Design the first gear of a toy robot's drive, which sits on the motor shaft and turns a crown gear at a quarter of the motor's speed. All distances run from the front of the motor can. The shaft is smooth, 2 mm in diameter and 9 mm long, and the motor's boss takes up the first 1.6 mm. The crown gear has 32 teeth of module 0.5 on an axis that crosses the shaft's at 13 mm. Its teeth lie from 4.1 to 5.6 mm along the shaft, with crests 1.7 mm and roots 2.8 mm from the shaft's centre. The motor turns at about 7,300 rpm when the toy walks, is rated at 0.7 mN·m and gives 2 mN·m when stalled. The gears run greased in a closed box, and 100,000 sets a year are needed.

A quarter of the speed with 32 teeth means 8 teeth here. At stall the tooth force is only 2 mN·m / 2 mm = 1 N, so moulded acetal is strong enough and runs well in grease.

So few teeth would be thin at the root. A profile shift of 0.35 module thickens them and leaves about 0.6 mm of material between root and bore. The tips come to 5.3 mm across, which clears the crown's roots by 0.15 mm.

The bore is 1.96 mm, a 0.04 mm press on the smooth shaft, with a lead-in at each end. The crown's teeth are only 1.5 mm wide, but the pinion is 5 mm long to give the press fit 4.4 mm of grip. It sits from 3.7 to 8.7 mm, clear of the motor's boss.

The model, in CadQuery:

```python
"""Motor pinion. Z runs toward the motor; z = 0 is the pinion's far end, 8.7 mm from the front of the can."""

import math
import cadquery as cq

DC_MOTOR_SHAFT = 2  # shaft diameter, round
MODULE = 0.5
MOTOR_SHIFT = 0.35
PINION_BACKLASH = 0.02
MOTOR_TEETH = 8
PINION_PRESS = 0.04  # as the motor's maker asks for its smooth shaft; the bore comes off a ground core pin


def involute(teeth, shift, backlash, phase, addendum=1.0, dedendum=1.25):
    """The outline of a spur gear with 20 degree teeth; one tooth stands at phase."""
    angle, pitch = math.radians(20), MODULE * teeth / 2
    base, root, tip = pitch * math.cos(angle), pitch + MODULE * (shift - dedendum), pitch + MODULE * (shift + addendum)
    middle = (base + tip) / 2

    def unrolled(r):
        a = math.acos(min(base / r, 1))
        return math.tan(a) - a

    def half(r):
        return (math.pi * MODULE / 2 + 2 * shift * MODULE * math.tan(angle) - backlash) / (2 * pitch) + unrolled(pitch) - unrolled(r)

    def at(k, r, way):
        a = math.radians(phase) + 2 * math.pi * k / teeth + way * half(r)
        return r * math.cos(a), r * math.sin(a)

    gear = cq.Workplane("XY").moveTo(*at(0, root, -1))
    for k in range(teeth):
        if k > 0:
            gear = gear.lineTo(*at(k, root, -1))
        gear = (
            gear.lineTo(*at(k, base, -1))
            .threePointArc(at(k, middle, -1), at(k, tip, -1))
            .lineTo(*at(k, tip, 1))
            .threePointArc(at(k, middle, 1), at(k, base, 1))
            .lineTo(*at(k, root, 1))
        )
    return gear.close()


def bore(d, low, high):
    """A hole along Z with a lead-in at each end."""
    return (
        cq.Workplane("XZ")
        .polyline([
            (0, low),
            (d / 2 + 0.2, low),
            (d / 2, low + 0.3),
            (d / 2, high - 0.3),
            (d / 2 + 0.2, high),
            (0, high),
        ])
        .close()
        .revolve(360, (0, 0), (0, 1))
    )


pinion = (
    involute(MOTOR_TEETH, MOTOR_SHIFT, PINION_BACKLASH, 180, 0.95, 1.2)
    .extrude(5)
    .cut(bore(DC_MOTOR_SHAFT - PINION_PRESS, 0, 5))
)

result = pinion
```
